A robot's cables rise from its fixed base into its turning turret through the middle of a greased gear unit, and this tube keeps cables and grease apart. Heights count upward from the flat underside of the base's roof, where four M6 threads lie on a 124 mm circle. The tube passes a Ø100 bore up to 32 mm, then a fixed gear-unit bore of Ø100.8 from 33 to 70 mm, where grease must not leak down. From 305 to 317 mm a 100 × 120 × 12 lip seal turns round it at up to 80°/s. A cover closes the space above at 328 mm. The cable bundle is 73 mm across and twists by half a turn either way. We need 60 a year.

The tube needs a smooth bore for moving cables, a round land for a slow lip seal, and a static seal in the gear unit's bore. Mild steel S235 is enough, since it carries only the cables' rubbing. It is turned from thick-walled tube and blackened.

The bore is 88 mm, which leaves 7.5 mm round the bundle. The outside is 99.85 mm, which slides into the Ø100 bore and suits the seal. That leaves a wall of 5.9 mm. A groove of Ø96, 4 mm wide, at 53 to 57 mm holds a 3 mm O-ring; in the Ø100.8 bore the ring has 2.4 mm of height and is squeezed by 0.6 mm. The wall under the groove is still 4 mm.

The top ends at 325 mm, 8 mm above the seal and 3 mm below the cover. Its edges have 1.5 mm chamfers, which spare the cables and the seal's lip. A flange of Ø140 × 10 mm takes the four screws from below.

The model, in CadQuery:

```python
"""Cable tube. z counts from the underside of the robot's foot, so the underside of the base's roof, from which the heights are given, is at z = 135."""

import cadquery as cq

GLAND_DEPTH, GLAND_WIDTH = 2.4, 4  # the groove of an O-ring with a 3 mm cord
CLEAR_M6 = 6.6

BASE_ROOF = 135
TUBE_D, TUBE_SCREWS = 100, 124
SPIGOT_D = TUBE_D - 0.1

TUBE_TOP, TUBE_BORE = 460, 88
RING_BORE, RING_AT = TUBE_D + 0.8, 190
FLANGE_D, FLANGE = 140, 10
EDGE = 1.5

flange = (
    cq.Workplane("XY", origin=(0, 0, BASE_ROOF - FLANGE))
    .circle(FLANGE_D / 2)
    .extrude(FLANGE)
    .edges("%CIRCLE")
    .chamfer(EDGE)
)

spigot = (
    cq.Workplane("XY", origin=(0, 0, BASE_ROOF))
    .circle(SPIGOT_D / 2)
    .extrude(TUBE_TOP - BASE_ROOF)
    .faces(">Z")
    .edges()
    .chamfer(EDGE)
)

# The bore, with a chamfer at both ends
tube = (
    flange.union(spigot)
    .faces(">Z")
    .workplane()
    .hole(TUBE_BORE)
    .faces("<Z or >Z")
    .edges(cq.selectors.RadiusNthSelector(0))
    .chamfer(EDGE)
)

# The groove of the O-ring on the spigot
gland = (
    cq.Workplane("XY", origin=(0, 0, RING_AT - GLAND_WIDTH / 2))
    .circle(FLANGE_D / 2)
    .circle(RING_BORE / 2 - GLAND_DEPTH)
    .extrude(GLAND_WIDTH)
)

screw_holes = (
    cq.Workplane("XY", origin=(0, 0, BASE_ROOF - FLANGE))
    .polarArray(TUBE_SCREWS / 2, 45, 360, 4)
    .circle(CLEAR_M6 / 2)
    .extrude(FLANGE)
)

result = tube.cut(gland).cut(screw_holes)
```
